Please design the front flange that bolts our outdoor gear motor to a slewing drive. We need 2,000 a year. The datum is the mounting face, with distances counted rearward.

- Slewing drive: 75 mm recess, 7 mm deep; four M10 bolts on a 130 mm circle at 45 degrees, put in from behind. Stay within 125 mm square.
- Shaft seal: 47 x 7 mm, from -5.5 to +1.5 mm.
- Bearing hub: a 54.96 mm nose reaches forward to 1.5 mm; its shoulder, 81.9 mm across, meets you at 14 mm. It has four M5 threads on a 69 mm circle at 0 and 90 degrees, and four 6 mm spring pins on a 66 mm circle at 45 degrees, standing 8 mm forward of the shoulder.
- Housing: also seats at 14 mm, with four M4 threads on a 90 mm circle, 54 degrees from horizontal.

The hub brings in 300 Nm, briefly 450 Nm. Water must not get past the hub joint (IP65).

At 2,000 a year a plate of 6061-T6 needs no casting tool, so I mill the outline, turn pilot and bores, and anodise it for outdoor use. A 112 mm square leaves 4.5 mm of metal between the 11 mm bolt holes and the sides.

The pins take the torque: 450 / (4 × 0.033) = 3.4 kN each, over 6 × 8 mm, is 71 MPa, which the alloy bears. Their holes are 9 mm deep and blind, so they open no path for water.

The hub screws do pass through. Their 9.2 mm seats reach past the 37.5 mm radius of the pilot, so they notch it at four places, and the rest still centres the motor. The seats stop 9 mm behind the mounting face and leave 5 mm under the heads. A face groove from 77 to 81 mm diameter takes an O-ring outside both pins and screws. Water could still follow the screws from the recess to the inside of that ring, so each must have a bonded sealing washer, 9 x 1 mm, under its head. The M4 heads sink 4.2 mm, below the mounting face.

CAD program (CadQuery, mm):

```python
"""Flange."""

import math

import cadquery as cq

LEAD_IN = 0.5
AIR = 0.2  # between faces that must not seat
DRILL_POINT = 140
M4_CLEAR = 4.5
M5_CLEAR = 5.5
FLANGE_SIDE, FLANGE_T, FLANGE_CORNER, FLANGE_EDGE = 112, 14, 5, 0.7
PILOT_D, PILOT_H = 75, 6
MOUNT_CIRCLE, MOUNT_D = 130, 11  # ISO 273 clearance for M10
RIB_CIRCLE, RIB_ANGLE = 90, 54  # the face screws, in line with the housing's ribs
RIB_ANGLES = (RIB_ANGLE, 180 - RIB_ANGLE, 180 + RIB_ANGLE, -RIB_ANGLE)
FACE_SINK_D = 8
FACE_SINK = 4.2
HUB_CIRCLE, NOTCH_D, SEAL_LEAD_IN = 69, 9.2, 1  # the seats of the hub screws notch the pilot
HUB_SINK = 9
DOWEL_CIRCLE = 66
DOWEL_D = 6
DOWEL_DEPTH = 9
GROOVE_BORE, GROOVE_OUTSIDE, GROOVE_DEPTH = 77, 81, 1.15
SEAL_OUTSIDE, SEAL_WIDTH, SEAL_SUNK = 47, 7, 0.5  # DIN 3760
NOSE_D = 55
HUB_Z = SEAL_WIDTH + SEAL_SUNK - PILOT_H


def polar(r, angle):
    return r * math.cos(math.radians(angle)), r * math.sin(math.radians(angle))


def point_length(d, point=DRILL_POINT):
    return d / 2 / math.tan(math.radians(point / 2))


RIB_PLACES = [polar(RIB_CIRCLE / 2, a) for a in RIB_ANGLES]
RECESS_Z = HUB_Z - AIR
FLANGE_BORE = [
    (0, -PILOT_H),
    (SEAL_OUTSIDE / 2 + SEAL_LEAD_IN, -PILOT_H),
    (SEAL_OUTSIDE / 2, -PILOT_H + SEAL_LEAD_IN),
    (SEAL_OUTSIDE / 2, RECESS_Z),
    (NOSE_D / 2, RECESS_Z),
    (NOSE_D / 2, FLANGE_T - 1),
    (NOSE_D / 2 + LEAD_IN, FLANGE_T),
    (0, FLANGE_T),
]

bore = cq.Workplane("XZ").polyline(FLANGE_BORE).close().revolve(360, (0, 0), (0, 1))

# a dowel hole ends in the drill's point
dowel_hole = (
    cq.Workplane("XZ")
    .polyline([
        (0, FLANGE_T),
        (DOWEL_D / 2, FLANGE_T),
        (DOWEL_D / 2, FLANGE_T - DOWEL_DEPTH),
        (0, FLANGE_T - DOWEL_DEPTH - point_length(DOWEL_D)),
    ])
    .close()
    .revolve(360, (0, 0), (0, 1))
    .val()
)
dowel_holes = (
    cq.Workplane("XY")
    .polarArray(DOWEL_CIRCLE / 2, 45, 360, 4)
    .eachpoint(lambda loc: dowel_hole.moved(loc))
)

# plate with the mounting and face screws, sunk from below
flange = (
    cq.Workplane("XY")
    .box(FLANGE_SIDE, FLANGE_SIDE, FLANGE_T, centered=(True, True, False))
    .edges("|Z")
    .fillet(FLANGE_CORNER)
    .faces("<Z or >Z")
    .edges()
    .chamfer(FLANGE_EDGE)
    .faces("<Z")
    .workplane()
    .polarArray(MOUNT_CIRCLE / 2, 45, 360, 4)
    .cskHole(MOUNT_D, MOUNT_D + 2 * LEAD_IN, 90)
    .faces("<Z")
    .workplane()
    .pushPoints(RIB_PLACES)
    .cboreHole(M4_CLEAR, FACE_SINK_D, FACE_SINK)
)

# pilot and bore
flange = (
    flange.faces("<Z")
    .workplane()
    .circle(PILOT_D / 2)
    .extrude(PILOT_H)
    .faces("<Z")
    .edges()
    .chamfer(LEAD_IN)
    .cut(bore)
)

# hub screws, their seats open to the outside of the pilot
flange = (
    flange.faces("<Z")
    .workplane()
    .polarArray(HUB_CIRCLE / 2, 0, 360, 4)
    .cboreHole(M5_CLEAR, NOTCH_D, PILOT_H + HUB_SINK)
    .faces("<Z")
    .workplane()
    .polarArray(HUB_CIRCLE / 2, 0, 360, 4)
    .rect(NOTCH_D, NOTCH_D, centered=(False, True))
    .cutBlind(-PILOT_H)
)

# groove and dowels in the top face
result = (
    flange.faces(">Z")
    .workplane()
    .circle(GROOVE_OUTSIDE / 2)
    .circle(GROOVE_BORE / 2)
    .cutBlind(-GROOVE_DEPTH)
    .cut(dowel_holes)
)
```
